- Gives a breathing trainer, used on a ward and then at home, a place for the patient's name.
- Sits on the sloping front of a white ABS base. The flat field there is 85 mm long and 16.6 mm from the rim up to where the surface starts to curve.
- Writing area: at least 40 x 12 mm.
- Gets wiped, and splashed with soapy water at up to 50 °C; its edges mustn't lift.
- Needed: 200,000 a year, at next to no cost.

At 44 x 14 mm the label gives more than the 40 x 12 mm asked for and still lies wholly on the flat: the 16.6 mm field leaves 2.6 mm to share between its upper and lower edges. Running onto the curve above would make that edge peel.

It is PET film, 0.2 mm thick, with its own adhesive. PET doesn't soften or swell in warm soapy water, as paper would. The corners have a 1 mm radius, because a sharp corner is the first place to lift under a cloth.

The shape is a plain outline, so a steel-rule die cuts it from the roll, with no mould to pay for.

The part in FreeCAD (millimetres):

```python
"""Label. Self-adhesive field for the user's name."""

import FreeCAD as App
import Part
from FreeCAD import Vector

LABEL_L = 44
LABEL_W = 14
LABEL_T = 0.2
LABEL_R = 1

label = Part.makeBox(
    LABEL_L, LABEL_W, LABEL_T, Vector(-LABEL_L / 2, -LABEL_W / 2, 0)
)
upright_edges = [
    e for e in label.Edges
    if abs(e.Vertexes[0].Z - e.Vertexes[-1].Z) > LABEL_T / 2
]
result = label.makeFillet(LABEL_R, upright_edges)

Part.show(result)
```
